- Carries the free ends of two guide rods and a lead screw in a syringe pump.
- Datum: underside, below the screw's axis, at the inner face. Rods and screw lie 8.5 mm up.
- Rods: 5.97 mm, 19 mm either side of the screw, reaching 9.8 mm past the inner face. Their far ends are bonded into another block. Each brings up to 13 N, vertically.
- Screw: a 3.97 mm journal reaches 6.4 mm in and turns at 10 rpm in a bought bronze bush, 4 x 8 x 8 mm. Its thread starts 0.6 mm before the face. No thrust arrives here.
- Support: two 4 mm long spacers, bore 4.3 mm, centred 9.75 mm past the face, 12 mm either side of the screw. They stand on a 2 mm steel chassis in 8.6 mm deck openings, which foam under the block must seal.
- A hand-slid carriage stops on the inner face.
- Drips, 70% ethanol; 1,500 a year.

The loads are small: 13 N on a rod end is 13 / (6 x 9.8) = 0.2 MPa, so the rods can sit straight in aluminium. What matters is that rods and screw stay parallel. I mill the block from 6061-T6 bar and cut all three bores in one set-up.

The rod bores are 6 mm, a sliding fit, because the rods are already fixed at their far ends. They are 10 mm deep, which leaves 0.2 mm behind each rod. The bush's bore is 8 mm across and 9 mm deep, so the bush goes in flush and stays clear of the thread and the carriage.

Two M4 threads in the underside take screws from below. An M4 x 14 screw passes 6 mm of chassis and spacer and grips 8 mm. The drill points end 3.5 mm under the top, so neither hole is open to drips from above.

At 19.5 mm long, the block covers 5.4 mm of foam on each side of the deck openings. It is 51 mm wide, which leaves 3.5 mm outside each rod bore. Anodising protects it from wiping; the fitted bores are masked.

The part in OpenSCAD (millimetres):

```openscad
// End block. Origin: on its underside, below the screw, at the inner face.

$fn = 96;

AXIS_H = 8.5;
ROD_D = 6;
ROD_PITCH = 38;
ROD_SEAT = 10;
BLOCK_W = 51;
BLOCK_R = 5;
END_T = 19.5;
END_H = 17.5;
FIX_PITCH = 24;
FIX_DEPTH = 11;
IDLE_BUSH_D = 8;
BEARING_L = 8;
eps = 0.01;

// A blind tapped hole down from the origin; it runs on at its core size, with the point of its drill.
module drilled(d, depth, core) {
    rotate_extrude()
        polygon([
            [0, eps],
            [d / 2, eps],
            [d / 2, -depth],
            [core / 2, -depth],
            [core / 2, -depth - 2],
            [0, -depth - 2 - core / 2 / tan(59)]
        ]);
}

// A flat-bottomed bore into the inner face, at y on the height of the screw.
module bore(d, depth, y = 0) {
    translate([eps, y, AXIS_H])
        rotate([0, -90, 0])
            cylinder(d = d, h = depth + eps);
}

// The end face, with its upper corners rounded.
module profile() {
    hull() {
        translate([-BLOCK_W / 2, 0])
            square([BLOCK_W, END_H - BLOCK_R]);
        for (s = [-1, 1])
            translate([s * (BLOCK_W / 2 - BLOCK_R), END_H - BLOCK_R])
                circle(BLOCK_R);
    }
}

difference() {
    translate([-END_T, 0, 0])
        rotate([90, 0, 90])
            linear_extrude(END_T)
                profile();

    for (s = [-1, 1])
        bore(ROD_D, ROD_SEAT, s * ROD_PITCH / 2);
    bore(IDLE_BUSH_D, BEARING_L + 1);

    for (s = [-1, 1])
        translate([-END_T / 2, s * FIX_PITCH / 2, 0])
            rotate([180, 0, 0])
                drilled(4, FIX_DEPTH, 3.3);
}
```
